Design the carrier for a depth camera and an inertial unit low in the front of a walking robot's pelvis.

Positions are x from the middle and z from the hip roll axis; everything bolts to one vertical plane.
- Support: the front edges of two upright walls, 8 mm wide, centred at x = ±53. Each has M4 threads at z = -34 and -4.
- Camera, in front: 90 × 25 × 25 mm, 72 g, centred at z = -4, with M3 threads in its back at x = ±22.5. Its lead leaves backward at z = -11.
- Inertial unit, in front: flange 54 × 24 mm, 25 g, centred at z = -32, with 3.4 mm holes at x = ±22.5. Its lead leaves backward at z = -32. No loose nuts, please.
- Above: the waist drive's rim, 96 mm across, reaches 4 mm in front of the walls' edges from z = 10 up.
- Both must keep their direction while the robot walks.
- Needed: 50 a year, for indoor use.

Everything sits in one plane, so a flat plate does it: 5052 sheet, cut on the laser, with no bends that could shift the camera's aim.

At 4 mm thickness it spans the 106 mm between the screw lines stiffly for about 100 g of instruments, and gives the inertial unit's M3 screws eight turns of thread without nuts. The plate is 118 mm wide, 2 mm past the outer faces of the walls, and runs from z = -46 to 5, which backs the whole inertial unit and most of the camera, and stays 5 mm below the waist drive's rim.

Four 4.5 mm holes take the wall screws and two of 3.4 mm the camera's. Two 10 mm holes, straight behind the units, pass the leads. Screwed to both walls at two heights, the plate also ties their front edges together.

The model, in CadQuery:

```python
"""Sensor plate. x and z are the brief's; the front is -y, and the walls' front edges lie at y = -44."""

import cadquery as cq

CLEAR = {2: 2.4, 2.5: 2.9, 3: 3.4, 4: 4.5, 5: 5.5, 6: 6.6, 8: 9}  # ISO 273, medium
WALL_X = (49, 57)
WALL_FRONT = -44
SENSOR_PLATE_T = 4
UNITS = {"Inertial unit": (36, 24, 14)}  # flanged cases: width, height, depth
SIDES = (1, -1)

WALL_MID = sum(WALL_X) / 2
PELVIS_CAMERA = (0, -4)  # x, z
INERTIAL_UNIT = (0, PELVIS_CAMERA[1] - 28)
CAMERA_SCREWS = [(s * 22.5, PELVIS_CAMERA[1]) for s in SIDES]


def wall_screws(x):
    """From the sensor plate into a pelvis wall at x."""
    return [(x, z) for z in (-34, -4)]


def flange_screws(name, place):
    w = UNITS[name][0]
    return [(place[0] + s * (w / 2 + 4.5), place[1]) for s in SIDES]


low, high = -46, 5

plate = (
    cq.Workplane("XZ", origin=(0, WALL_FRONT - SENSOR_PLATE_T, 0))
    .center(0, (low + high) / 2)
    .rect(2 * (WALL_X[1] + 2), high - low)
    .extrude(-SENSOR_PLATE_T)
    .edges("|Y")
    .fillet(4)
)

front = cq.Workplane("XZ", origin=(0, WALL_FRONT - SENSOR_PLATE_T, 0)).add(plate.val())
plate = (
    front
    .pushPoints([p for s in SIDES for p in wall_screws(s * WALL_MID)])
    .hole(CLEAR[4])
    .pushPoints(CAMERA_SCREWS)
    .hole(CLEAR[3])
    .pushPoints([(0, PELVIS_CAMERA[1] - 7), INERTIAL_UNIT])
    .hole(10)
    # Threads run right through this plate.
    .pushPoints(flange_screws("Inertial unit", INERTIAL_UNIT))
    .hole(3)
)

result = plate
```
